- Fixed internal gear of a planetary stage, and also the middle of its casing. Heights are from the rear face.
- Three planets: 27 teeth, module 0.9, 20°, tips 26.1 mm, centres at radius 20.25, from 7.5 to 27.5 high. Backlash 0.03 mm a mesh.
- An aluminium housing at each end, faces 35 mm apart, necks 89.8 across, spigots 67.99 x 6.5 long, each with an O-ring in a groove 1 to 3 mm from the housing's face.
- Four M5 screws reach 9.5 mm into each face on a 76 circle: front ones from 0°, rear ones from -30°.
- One 4 x 16 spring pin a face, at radius 38 and -15°, 4 mm proud.
- Peak load 1,556 N a mesh; 189 N·m passes to the front housing.
- Greased inside, hosed outside.
- The shop can't finish teeth after hardening.
- 1,500 a year.

Teeth that can't be corrected after hardening must not move, so I rule out a quench. The ring is turned from tempered 42CrMo4 tube, broached, then nitrided, which gives the flanks a hard skin with little distortion. Straight teeth let one broach pass right through.

The planets call for 72 teeth. I shorten the tips to a 63.4 mm bore to clear the planets' root fillets. A 68 mm register, 7 deep, at each end takes the 6.5 mm spigots and leaves 21 mm of tooth for 20 mm planets.

The M5 threads are 12 mm deep and keep 2 mm of steel between them and the tooth roots, and 1.5 mm at the registers. The pin holes lie midway between the two screw patterns, so the ring fits either way up. Faces and registers are ground true to the teeth, since they centre both housings.

CAD program (CadQuery, mm):

```python
"""Ring gear."""

import math
import cadquery as cq

SQUARE = 90
BODY_D = SQUARE - 0.2  # flush with the housings' necks, which are turned just inside their 90 mm square
EDGE = 0.3  # broken edges
SEAM = 0.2  # chamfers where the housings meet the ring gear
LEAD = 0.5  # lead-in chamfers
RING_H = 35
REGISTER_D, REGISTER_DEPTH = 68, 7
M5, M6 = 5, 6
PITCH = {M5: 0.8, M6: 1}
DRILL_POINT = 140
TAP_RUN_OUT = 3  # pitches of drilled hole under a blind thread
CASE_SCREWS, CASE_PCD = 4, 76
REAR_SCREW_ANGLE = -30  # so that the motor bolted to the rear housing covers the recesses for these screws' heads
CASE_THREAD = 12
MODULE, PRESSURE_ANGLE = 0.9, 20
SUN_TEETH = 18
PLANET_TEETH = 27
RING_TEETH = SUN_TEETH + 2 * PLANET_TEETH
THINNING = 0.015  # off each tooth
RING_ROOT_R = 0.2
RING_BORE = 63.4  # tips shortened to clear the planets' root fillets
RING_ROOT_D = MODULE * (RING_TEETH + 2.5)
CASE_PIN_D = 4
CASE_PIN_SEAT = 12
CASE_PIN_ANGLE = REAR_SCREW_ANGLE / 2  # the ring gear fits either way up


def polar(radius, degrees):
    return radius * math.cos(math.radians(degrees)), radius * math.sin(math.radians(degrees))


def circle_of(count, diameter, start=0):
    """Evenly spaced points on a pitch circle."""
    return [polar(diameter / 2, start + k * 360 / count) for k in range(count)]


FRONT_HOLES = circle_of(CASE_SCREWS, CASE_PCD)
REAR_HOLES = circle_of(CASE_SCREWS, CASE_PCD, REAR_SCREW_ANGLE)
CASE_PIN_AT = polar(CASE_PCD / 2, CASE_PIN_ANGLE)


def chamfered(corners):
    """The points (diameter, z) of a turned outline; a third number chamfers that square corner."""
    points = []
    for k, (d, z, *size) in enumerate(corners):
        if not size:
            points.append((d, z))
            continue
        for other in (corners[k - 1], corners[(k + 1) % len(corners)]):
            share = size[0] / math.hypot((other[0] - d) / 2, other[1] - z)
            points.append((d + (other[0] - d) * share, z + (other[1] - z) * share))
    return points


def turned(*corners):
    """A piece revolved about Z from its half section."""
    points = [(d / 2, z) for d, z in chamfered(corners)]
    return cq.Workplane("XZ").polyline(points).close().revolve(360, (0, 0, 0), (0, 1, 0))


def point_length(d, angle=DRILL_POINT):
    return d / 2 / math.tan(math.radians(angle / 2))


def tap_drill(thread, depth):
    """Diameter and full depth of the hole under a blind thread."""
    return thread - PITCH[thread], depth + TAP_RUN_OUT * PITCH[thread]


def tapped_hole(thread, depth):
    """A hole from z = 0 along +z, tapped over a deeper drilled core."""
    core, drilled = tap_drill(thread, depth)
    return turned((0, 0), (thread, 0), (thread, depth), (core, depth), (core, drilled), (0, drilled + point_length(core)))


def tooth_flank(teeth, inner_d, outer_d, thinning, steps=6):
    """An involute flank from foot to tip: (radius, degrees from the tooth's middle)."""
    pitch_r, pressure = MODULE * teeth / 2, math.radians(PRESSURE_ANGLE)
    base_r = pitch_r * math.cos(pressure)
    at_base = (math.pi * MODULE / 2 - thinning) / (2 * pitch_r) + math.tan(pressure) - pressure
    first, last = (math.sqrt(max((d / 2 / base_r) ** 2 - 1, 0)) for d in (inner_d, outer_d))
    rolls = [first + (last - first) * k / steps for k in range(steps + 1)]
    return [(base_r * math.hypot(1, roll), math.degrees(at_base - roll + math.atan(roll))) for roll in rolls]


def broach_tooth():
    """One tooth of the ring gear's broach, on +x, rounded at the root circle; its foot is just inside the bore."""
    base_r = MODULE * RING_TEETH / 2 * math.cos(math.radians(PRESSURE_ANGLE))
    # The rounding's centre lies on the flank's normal, which touches the base circle
    centre_r = RING_ROOT_D / 2 - RING_ROOT_R
    to_centre = math.sqrt(centre_r**2 - base_r**2)
    to_flank = to_centre + RING_ROOT_R
    flank = tooth_flank(RING_TEETH, RING_BORE - 0.1, 2 * math.hypot(base_r, to_flank), -THINNING)
    normal_foot = flank[-1][1] - math.degrees(math.atan(to_flank / base_r))
    centre_angle = normal_foot + math.degrees(math.atan(to_centre / base_r))
    x, y = polar(centre_r, centre_angle)
    dx, dy = polar(RING_ROOT_R, (normal_foot + 90 + centre_angle) / 2)
    right, left = ([polar(r, side * angle) for r, angle in flank] for side in (-1, 1))
    return (
        cq.Workplane("XY")
        .spline(right)
        .threePointArc((x + dx, -y - dy), polar(RING_ROOT_D / 2, -centre_angle))
        .threePointArc((RING_ROOT_D / 2, 0), polar(RING_ROOT_D / 2, centre_angle))
        .threePointArc((x + dx, y + dy), left[-1])
        .spline(left[::-1])
        .close()
        .extrude(RING_H)
    )


def pin_hole(depth):
    """A spring pin's chamfered hole, from z = 0 along +z."""
    return turned((0, 0), (CASE_PIN_D + 2 * EDGE, 0), (CASE_PIN_D, EDGE), (CASE_PIN_D, depth), (0, depth))


def placed(tool, points):
    """Copies of a tool at the points."""
    return cq.Workplane("XY").pushPoints(points).eachpoint(lambda loc: tool.val().moved(loc))


def from_top(tool):
    """The same tool, entering the ring gear's upper face."""
    return tool.mirror("XY", (0, 0, RING_H / 2))


thread, clocking = tapped_hole(M5, CASE_THREAD), pin_hole(CASE_PIN_SEAT)
ring = turned(
    (REGISTER_D, 0, LEAD), (BODY_D, 0, SEAM), (BODY_D, RING_H, SEAM), (REGISTER_D, RING_H, LEAD), (REGISTER_D, RING_H - REGISTER_DEPTH),
    (RING_BORE, RING_H - REGISTER_DEPTH, LEAD), (RING_BORE, REGISTER_DEPTH, LEAD), (REGISTER_D, REGISTER_DEPTH))

# Threads and pin holes in both faces, and the inner teeth
ring = (
    ring.cut(placed(thread, REAR_HOLES))
    .cut(placed(from_top(thread), FRONT_HOLES))
    .cut(placed(clocking, [CASE_PIN_AT]))
    .cut(placed(from_top(clocking), [CASE_PIN_AT]))
)
tooth = broach_tooth()
broach = cq.Workplane("XY").polarArray(0, 0, 360, RING_TEETH).eachpoint(lambda loc: tooth.val().moved(loc))

result = ring.cut(broach)
```
